This piece joins a robot's wrist reducer to whatever tool the customer bolts on. Heights are from the tool face, angles about the axis.

Tool side, after ISO 9409-1: 160 mm outside, recess 80 H7 and 8 mm deep, and on a 125 mm circle ten M10 threads at 30° steps, with 10 mm dowel holes at 0° and 180°.

Reducer side: the output is 150 mm across and its end face lies at 25 mm. It has twelve M8 threads on a 100 mm circle, the first at 15°, and an 8 mm dowel standing out 8 mm at 45° on a 130 mm circle.

A rotary union 60 mm across comes down the middle from the reducer and ends at 10 mm, short of the tool face. A 6 mm pin at 0°, 19 mm up and reaching in to radius 24 mm, must turn it.

Load 160 kg; peak torque 1,200 N m. 150 a year.

Two bolt patterns share one disc, so I check first that they fit. The M8 holes lie 15° between the M10 threads, and about 6.7 mm of steel remains between a counterbore and its neighbour. The M8 heads sink 9 mm, below the tool face.

By friction, twelve M8 at 16 kN each pass 12 × 16 × 0.15 × 50 mm = 1.44 kN m, above the 1.2 kN m peak, so the dowel only sets the angle. It enters a slot 8 mm wide that is 2 mm longer radially. Centring is left to a recess of 150.04 mm, 4 mm deep, that fits closely over the output's rim; a round dowel hole would fight it.

The flange is turned from C45, which holds threads that are used at every tool change, and then drilled, reamed and slotted. It is 29 mm high over the rim. The bore is 63 mm, 1.5 mm clear all round the union. The 6 mm cross hole runs above the 8 mm deep dowel hole without meeting it.

The part in build123d (millimetres):

```python
"""Tool flange."""

from collections import namedtuple
from build123d import *

FLANGE_DROP = 160
LEAD_IN = 0.5
SLIP = 0.04
PITCH = {3: 0.5, 4: 0.7, 5: 0.8, 6: 1, 8: 1.25, 10: 1.5, 12: 1.75, 16: 2, 20: 2.5, 24: 3, 32: 1.5}
CLEARANCE = {3: 3.4, 4: 4.5, 5: 5.5, 6: 6.6, 8: 9, 10: 11, 12: 13.5, 16: 17.5, 20: 22}
COUNTERBORE = {5: 10, 6: 11, 8: 15, 10: 18, 12: 20, 16: 26, 20: 34}
SUNK_HEAD = 2.24  # ISO 10642, in thread diameters
DOWEL = (12, 24)
DOWEL_FLOAT = 1  # a dowel that only clocks a piece is free by this much each way in its slot
PILOT_DEPTH = 4
J4_CARRIER_D = 150
J4_CARRIER_PCD = 100
J4_FACE = -135
TOOL_D, TOOL_BORE, TOOL_PCD, TOOL_RECESS = 160, 63, 125, (80, 8)  # after ISO 9409-1-125: 80 H7 recess, ten M10 and two 10 H7 dowel holes
J4_DOWEL = (8, 16, 130)
UNION_PIN = (24, 19)
ARM_PIN_D = 6
FLIP = Rot(180, 0, 0)


def facing(point, way, x=None):
    return Plane(origin=point, z_dir=way, x_dir=x).location


def circle_of(count, pcd, start=0, without=()):
    return [Rot(0, 0, start + 360 * k / count) * Pos(pcd / 2, 0) for k in range(count) if k not in without]


def on(frame, places, then=Pos()):
    return [frame * place * then for place in places]


def section(points):
    """Half the section of a round piece, from (r, z) points."""
    return Face(Wire.make_polygon([(r, 0, z) for r, z in points]))


def stepped(*steps, inside=False):
    """(r, z) points of cylinders (diameter, from, to) in a row, with a lead-in on every edge that stands out."""
    points, out = [], -1 if inside else 1
    for k, (d, start, end) in enumerate(steps):
        first = k == 0 or out * (d - steps[k - 1][0]) > 4 * LEAD_IN
        last = k == len(steps) - 1 or out * (d - steps[k + 1][0]) > 4 * LEAD_IN
        points += [(d / 2 - out * LEAD_IN, start), (d / 2, start + LEAD_IN)] if first else [(d / 2, start)]
        points += [(d / 2, end - LEAD_IN), (d / 2 - out * LEAD_IN, end)] if last else [(d / 2, end)]
    return points


class Round(namedtuple("Round", "outside inside", defaults=[()])):
    """A turned piece: its outer and inner contour, both with z rising."""

    def section(self):
        return section([*self.outside, *(self.inside[::-1] or [(0, self.outside[-1][1]), (0, self.outside[0][1])])])


class Drilling(namedtuple("Drilling", "at d depth kind through head sink fine", defaults=["plain", True, 0, 0, 0])):
    """A plain, tapped or reamed hole: at is its mouth, z pointing out; head is a counterbore (diameter, depth), sink a countersink's diameter, fine a fine thread's pitch."""

    def pitch(self):
        return self.fine or PITCH[self.d]

    def core(self):
        """Diameter and depth of the drill."""
        if self.kind == "tap":
            return round(self.d - self.pitch() + 0.01, 1), self.depth + 3 * self.pitch()
        return (self.d - (0.2 if self.d < 13 else 0.5), self.depth) if self.kind == "ream" else (self.d, self.depth)

    def solid(self):
        r, (drill, reach), above = self.d / 2, self.core(), 0.5
        points = [(r, above)]
        if self.head:
            points = [(self.head[0] / 2, above), (self.head[0] / 2, -self.head[1]), (r, -self.head[1])]
        if self.sink:
            points = [(self.sink / 2, above), (self.sink / 2, 0), (r, r - self.sink / 2)]
        end = [(0, -self.depth)] if self.through else [(drill / 2, -self.depth), (drill / 2, -reach), (0, -reach - 0.3 * drill)]
        return self.at * Solid.revolve(section(dict.fromkeys([(0, above), *points, (r, -self.depth), *end])), 360, Axis.Z)


class DowelSlot(namedtuple("DowelSlot", "at d depth", defaults=[DOWEL[0], DOWEL[1] / 2 + 1])):
    """A slot whose flanks (H7) clock a piece on a dowel: at is its mouth, z pointing out, x in line with the pilot or dowel that locates the piece."""

    def face(self):
        with BuildSketch() as slot:
            SlotCenterToCenter(2 * DOWEL_FLOAT, self.d)
        return self.at * slot.face()

    def solid(self):
        return Solid.extrude(self.face(), self.at.z_axis.direction * -self.depth)


def tapped(places, size, depth, through=False, head=0):
    return [Drilling(at, size, depth, "tap", through, head) for at in places]


def clear(places, size, depth, sunk=0, countersunk=False):
    return [Drilling(at, CLEARANCE[size], depth, head=sunk and (COUNTERBORE[size], sunk), sink=countersunk * SUNK_HEAD * size) for at in places]


def reamed(places, d, depth, through=False):
    return [Drilling(at, d, depth, "ream", through) for at in places]


def solids(holes):
    return [hole.solid() for hole in holes]


J4_CARRIER_SCREWS = circle_of(12, J4_CARRIER_PCD, 15)
J4_DOWEL_AT = Rot(0, 0, 45) * Pos(J4_DOWEL[2] / 2, 0)
TOOL_THICK = FLANGE_DROP + J4_FACE
TOOL_FLANGE = Round(stepped((TOOL_D, 0, TOOL_THICK + PILOT_DEPTH)),
                    stepped((TOOL_RECESS[0], 0, TOOL_RECESS[1]), (TOOL_BORE, TOOL_RECESS[1], TOOL_THICK), (J4_CARRIER_D + SLIP, TOOL_THICK, TOOL_THICK + PILOT_DEPTH), inside=True))
UNION_PIN_HOLE = Drilling(facing((TOOL_D / 2, 0, UNION_PIN[1]), (1, 0, 0)), ARM_PIN_D, (TOOL_D - TOOL_BORE) / 2 + 1)
TOOL_DOWELS = circle_of(2, TOOL_PCD)
TOOL_HOLES = [*tapped(on(FLIP, circle_of(12, TOOL_PCD, without=[0, 6])), 10, 16), *reamed(on(Pos(), TOOL_DOWELS, FLIP), 10, 8),
              *clear(on(Pos(), J4_CARRIER_SCREWS, FLIP), 8, TOOL_THICK, sunk=9), UNION_PIN_HOLE]
J4_DOWEL_SLOT = DowelSlot(Pos(0, 0, TOOL_THICK) * J4_DOWEL_AT, J4_DOWEL[0], J4_DOWEL[1] / 2 + 1)


def ring(bore, outside, length, start=0):
    return revolved([(bore / 2, start), (outside / 2, start), (outside / 2, start + length), (bore / 2, start + length)])


def revolved(points, plus=(), less=()):
    with BuildPart() as part:
        revolve(section(points), Axis.Z)
        if plus:
            add(plus)
        if less:
            add(less, mode=Mode.SUBTRACT)
    return part.part


shape = TOOL_FLANGE
holes = [*TOOL_HOLES, J4_DOWEL_SLOT]
groove = None

with BuildPart() as part:
    revolve(shape.section(), Axis.Z)
    if groove:
        add(ring(groove[0], 2 * groove[0], groove[2] - groove[1], groove[1]), mode=Mode.SUBTRACT)
    if holes:
        add(solids(holes), mode=Mode.SUBTRACT)

result = part.part
```
